- Piston and rod of a small double-acting air cylinder that works two levers.
- Datum: the cylinder's roof, z = 0, rod upward; positions are given at the upper stop.
- Bore 20 mm; rod hole 10 mm up to z = 10.5, with an O-ring in it.
- Lower stop: a flat face at z = −20.5, in a 12.5 mm pocket. Stroke 4.6 mm.
- A 1.5 mm air hole enters the bore's side at z = −1 and must never be shut off.
- A 3 x 8 mm dowel lies across the rod's top at z = 19.3, along y. A lever fork takes it on each side, from y = ±1.85 outward.
- It carries a 15.6 x 2.4 O-ring, a guide ring with a 10 mm bore, a ring magnet behind that, and a DIN 6799 size 8 E-ring. Guide ring and magnet need 6 mm of length.
- 220 N pushing, 165 N pulling at 7 bar. 1,000 a year.

One turned piece avoids a joint between piston and rod. Stainless 303 cuts freely, resists corrosion and, being non-magnetic, leaves the magnet's field alone.

The rod is ground to 9.96 mm. Its top is milled to a tang 3.6 mm thick, which fits between the forks; at the pin hole the pull gives only 165 / (6 × 3.6) = 8 MPa. A 30° cone below the tang leads the rod through its seal.

A collar 14 mm across and 1 mm high meets the roof, so air can spread around it at the upper stop. The 19.8 mm flange stays clear of the bore. The seal seat is 15.75 mm across, squeezing the cord by 11%, and is open below, so the O-ring slides on from the tail.

The tail is 10.03 mm across for a press fit, with a thinner pilot that leads the guide ring on. It ends at z = −15.9, which sets the 4.6 mm stroke.

The part in build123d (millimetres):

```python
"""Plunger. Tang, rod, stop collar, piston flange, seal seat and grooved tail in one piece."""

from math import radians, tan
from build123d import *

MOUTH = 0.3  # chamfer of the pin hole, the flange's upper edge and the tail's end
BORE_D, ROOF_Z = 20, 28
ROD_HOLE_D = 10
SEAL_LEAD_ANGLE = 30
GLAND_W = 3.2
PISTON_GLAND_D = 15.75
CIRCLIP_T = 1
CIRCLIP_Z = 3
COVER_H = 6
COVER_POCKET_DEPTH = 2.5
COVER_Z = CIRCLIP_Z + CIRCLIP_T
HINGE_Z = 45
PISTON_STROKE = 4.6
PLUNGER_PIN_D = 3
PRESS = 0.02
ROD_D = ROD_HOLE_D - 0.04
RELIEF_W, RELIEF_DEPTH = 1, 0.2
COLLAR_D, COLLAR_H = 14, 1
FLANGE_D, FLANGE_T = BORE_D - 0.2, 1.7
PLUNGER_PIN_Z = HINGE_Z + PISTON_STROKE / 2 - ROOF_Z
TANG_D, TANG_T, TANG_ABOVE, TANG_BELOW, TANG_CORNER = 9, 3.6, 3.5, 5, 0.8
TANG_TOP, TANG_ROOT = PLUNGER_PIN_Z + TANG_ABOVE, PLUNGER_PIN_Z - TANG_BELOW
GLAND_TOP = -COLLAR_H - FLANGE_T
GLAND_BOTTOM = GLAND_TOP - GLAND_W
TAIL_END = COVER_Z + COVER_H - COVER_POCKET_DEPTH + PISTON_STROKE - ROOF_Z
TURNED_EDGE = 0.3
BRACKET_BORE = 10
BRACKET_T = 3.5
TAIL_D, PILOT_D = BRACKET_BORE + 0.03, BRACKET_BORE - 0.1  # the press seat, and the tail's end that leads the guide ring (bracket) to it
MAGNET_T = 2
SPIGOT_L = MAGNET_T + 0.4
E_GROOVE_D = 8
E_GROOVE_W = 1.05
STACK_PLAY = 0.1  # lets the E-ring in under the guide ring's spigot, which reaches through the magnet and centres it
BRACKET_Z = GLAND_BOTTOM - BRACKET_T
E_GROOVE_TOP = BRACKET_Z - SPIGOT_L - STACK_PLAY
ON_BASE = (Align.CENTER, Align.CENTER, Align.MIN)


def facing(origin, normal):
    """A place on a face, with z pointing out of the metal."""
    return Plane(origin, z_dir=normal).location


def chamfered_hole(d, depth, mouth=MOUTH):
    CounterSinkHole(d / 2, d / 2 + mouth, depth, counter_sink_angle=90)


def half_section(points):
    """The outline of a round piece as (radius, z), to be revolved about z."""
    with BuildSketch(Plane.XZ) as section:
        with BuildLine():
            Polyline(points, close=True)
        make_face()
    return section.sketch


tang, rod, flange, tail, pilot, edge = TANG_D / 2, ROD_D / 2, FLANGE_D / 2, TAIL_D / 2, PILOT_D / 2, TURNED_EDGE
with BuildPart() as plunger:
    revolve(half_section([
        (0, TANG_TOP), (tang - TANG_CORNER, TANG_TOP), (tang, TANG_TOP - TANG_CORNER),
        (tang, TANG_ROOT), (rod, TANG_ROOT - (rod - tang) / tan(radians(SEAL_LEAD_ANGLE))),
        (rod, RELIEF_W), (rod - RELIEF_DEPTH, RELIEF_W), (rod - RELIEF_DEPTH, 0),
        (COLLAR_D / 2, 0), (COLLAR_D / 2, -COLLAR_H),
        (flange - MOUTH, -COLLAR_H), (flange, -COLLAR_H - MOUTH), (flange, GLAND_TOP + edge), (flange - edge, GLAND_TOP),
        (PISTON_GLAND_D / 2, GLAND_TOP), (PISTON_GLAND_D / 2, GLAND_BOTTOM + edge), (PISTON_GLAND_D / 2 - edge, GLAND_BOTTOM),
        (tail, GLAND_BOTTOM), (tail, E_GROOVE_TOP), (E_GROOVE_D / 2, E_GROOVE_TOP),
        (E_GROOVE_D / 2, E_GROOVE_TOP - E_GROOVE_W), (pilot, E_GROOVE_TOP - E_GROOVE_W),
        (pilot, TAIL_END + MOUTH), (pilot - MOUTH, TAIL_END), (0, TAIL_END)]), Axis.Z)

    # Flats of the tang
    with Locations([(0, side * (TANG_T + ROD_D) / 2, TANG_ROOT) for side in (-1, 1)]):
        Box(2 * ROD_D, ROD_D, TANG_ABOVE + TANG_BELOW, align=ON_BASE, mode=Mode.SUBTRACT)

    with Locations(facing((0, -TANG_T / 2, PLUNGER_PIN_Z), (0, -1, 0))):
        chamfered_hole(PLUNGER_PIN_D - PRESS, TANG_T + 1)

result = plunger.part
```
